A robot base for 400 kg has a rear caster on each side that must pass part of its load to the drive wheel ahead. This lever does that. Measure from its pivot, backwards and up.

- A 40 mm steel tube is welded into it at the pivot, and turns with it by about 2 degrees on a 20 mm pin, held in a fork 54 mm wide.
- The caster's swivel axis is 116 back; the top of its 8 mm mounting pad is 34 up. The wheel's contact trails 20 mm in any direction and carries up to 1.76 kN.
- A link pushes on its other end with up to 1.9 kN, 22 degrees above level. The eye lies 110.4 forward and 64.5 up, and takes two flanged bushes, 14 mm outside, one from each face and each 6 mm deep.
- A floor plate lies 34 below the pivot, a deck 116 above it.
- Needed: 400 a year.

The lever is a crank with three points in one plane, so I cut it from 15 mm S235 plate by laser. Two bushes, 6 mm deep each, fit into that thickness without meeting.

The plate is deepest round the pivot, where the moments from caster and link meet. The critical place is the neck beside the caster pad, 33 mm deep: 1,760 N x 81 mm / 2,706 mm³ = 53 MPa. Between pivot and eye the stress is lower, and a 36 mm hole takes out weight.

At least 8 mm of steel surrounds the bushes' bore, and 0.4 mm chamfers lead them in. A 24 mm tab drops into the caster's pad and places it for welding. The underside stays at least 2 mm above the floor plate.

The eye's distance from the pivot sets how the load is shared. It is therefore drilled and reamed after welding, in a jig that holds the lever by its pivot.

The part in OpenSCAD (millimetres):

```openscad
/*
Caster lever. Drawn as seen from the side: the rear caster at one end, the eye for the link (the shackle) at the other.

x runs backwards and y up from the floor under the robot's middle, so the pivot lies at (232, 62).
The caster's end is laid out mirrored, at negative x, and flipped into place.
*/

$fn = 96;
eps = 0.01;

TUB_Y = 280;
TAB = 24;
TAB_DEPTH = 7;
THICK = 8;
CASTER_Y = 348;
CASTER_TOP = 88;
CASTER_PLATE = [100, 85];
PIVOT_Y = -232;
PIVOT_Z = 62;
// the link's far pin, its length and its angle above level; the angle makes the drives' share the same for every place of the load
SHACKLE_AT = [66, 104];
SHACKLE_L = 60;
SHACKLE_ANGLE = 22;
EYE_BUSH = 14;  // outside
EYE_LEAD = 0.4;
NECK = [270, 132];  // the top edge's corner between pivot and caster
ARM_HOLE = 36;  // the hole that takes out weight
TUBE_D = 40;
ARM_T = 15;

function unit(v) = v / norm(v);

// The points of one corner's arc, or the corner itself if its radius is 0.
function rounded(before, here, after, radius) =
    radius == 0 ? [here] :
    let (
        u = unit(before - here),
        v = unit(after - here),
        half = acos(u * v) / 2,
        centre = here + unit(u + v) * radius / sin(half),
        start = here + u * radius / tan(half) - centre,
        turn = sign(cross(v, u)) * (180 - 2 * half),
        n = ceil($fn * abs(turn) / 360)
    )
    [for (i = [0 : n]) let (a = turn * i / n)
        centre + [start.x * cos(a) - start.y * sin(a), start.x * sin(a) + start.y * cos(a)]];

// A polygon; the third number rounds that corner.
module outline(corners) {
    n = len(corners);
    points = [for (c = corners) [c[0], c[1]]];
    polygon([for (i = [0 : n - 1])
        each rounded(points[(i + n - 1) % n], points[i], points[(i + 1) % n], corners[i][2])]);
}

function flipped(corners) =
    [for (i = [len(corners) - 1 : -1 : 0]) [-corners[i][0], corners[i][1], corners[i][2]]];

// The corners of a tab under a plate's edge, with a lead-in.
function tab(middle, z, depth = TAB_DEPTH) = [
    [middle - TAB / 2, z, 0],
    [middle - TAB / 2, z - depth, 1.5],
    [middle + TAB / 2, z - depth, 1.5],
    [middle + TAB / 2, z, 0]
];

PAD_FACE = CASTER_TOP + THICK;
LEVER_EYE = SHACKLE_AT + SHACKLE_L * [cos(SHACKLE_ANGLE), sin(SHACKLE_ANGLE)];
ARM_TIP = -CASTER_Y - CASTER_PLATE[1] / 2;
CASTER_END = [
    [-NECK[0], NECK[1], 40],
    [ARM_TIP, 110, 6],
    [ARM_TIP, PAD_FACE, 0],
    each tab(-CASTER_Y, PAD_FACE),
    [-TUB_Y, PAD_FACE, 10],
    [PIVOT_Y - 24, 31, 20],
    [PIVOT_Y + 20, 31, 30]
];

// The bore for the eye's bush, with a lead-in at both ends.
module eye_bore() {
    r = EYE_BUSH / 2;
    rotate_extrude()
        polygon([
            [0, -eps],
            [r + EYE_LEAD + eps, -eps],
            [r, EYE_LEAD],
            [r, ARM_T - EYE_LEAD],
            [r + EYE_LEAD + eps, ARM_T + eps],
            [0, ARM_T + eps]
        ]);
}

module lever() {
    y = LEVER_EYE[0];
    z = LEVER_EYE[1];
    difference() {
        linear_extrude(height = ARM_T)
            difference() {
                outline([each flipped(CASTER_END), [y - 15, z + 16, 14], [y - 15, z - 11, 14]]);
                translate([-PIVOT_Y, PIVOT_Z])
                    circle(r = TUBE_D / 2 + 0.2);
                translate([182, 104])
                    circle(d = ARM_HOLE);
            }
        translate([y, z, 0])
            eye_bore();
    }
}

lever();
```
